- A friction face in the slip clutch of a small robot joint. One lies on each side of a gear ring and lets it slip under a blow.
- Datum: the joint's axis.
- Gear ring: alloy steel 42CrMo4, 32 mm across, inner tooth roots at 25.5. The pinion in it reaches 12.6 from the axis, and stands past both faces of the ring.
- On its other side the wafer meets a flat aluminium face from 24 to 33 across, or a disc spring of 27 to 31.5, which presses with its inner edge.
- All of it sits in a cup of 32.06 bore, except that round the wafer on the aluminium's side the cup is relieved to 33.1, behind its M33 x 0.5 thread. The cup is screwed up until the joint slips at the right torque.
- Clamp force 3040 N. The joint must slip near 8.8 N m on the gear's two faces, greased.
- 1200 a year.

Steel slipping on aluminium would gall, so something softer than the gear and kind to it has to lie between. Phosphor bronze does that with grease, at a friction near 0.1.

The ring runs from 26.7 to 31.9 mm, and the same wafer serves both sides. On the spring's side the outside clears the cup by 0.08 mm all round, so no edge hangs into the teeth. On the aluminium's side it can lie 0.6 mm off centre in the relief of 33.1. Its bore then just reaches the tooth roots, and stays 0.15 mm clear of the pinion. A ring from 26.5 to 31.7 mm could lie 0.7 mm off centre there, hang 0.2 mm into the roots and rub on the pinion. A bore much wider than 26.7 would leave the spring's inner edge, at 27, too little to press on. Against the aluminium the load spreads over the whole ring, at a mean radius of 14.65 mm and a mean pressure of 3040 / 239 mm² = 12.7 MPa. Under the spring's inner edge the gear's face works at a radius near 13.5 mm. Together they give 3040 x 0.1 x (0.01465 + 0.0135) = 8.6 N m, and turning the cup a little further brings it to 8.8. The thin sheet spreads the edge's load over only some 50 mm², so the pressure there is near 60 MPa, still well under the bronze's yield.

It only has to be flat and even, so it is laser-cut from 0.46 mm sheet and tumbled to take the burr off. A burr would cut the grease film and shift the slip torque.

CAD program (FreeCAD, mm):

```python
"""Clutch wafer."""

import FreeCAD as App
import Part
from FreeCAD import Vector

WAFER_T = 0.46
OUTPUT_GEAR_D = 32


def make_clutch_wafer():
    """Enters the cup's bore, and clears the pinion even off centre in the cup's relief."""
    return washer(26.7, OUTPUT_GEAR_D - 0.1, WAFER_T)


def washer(bore, outside, thick):
    return Part.makeCylinder(outside / 2, thick).cut(Part.makeCylinder(bore / 2, thick))


result = make_clutch_wafer()
Part.show(result)
```
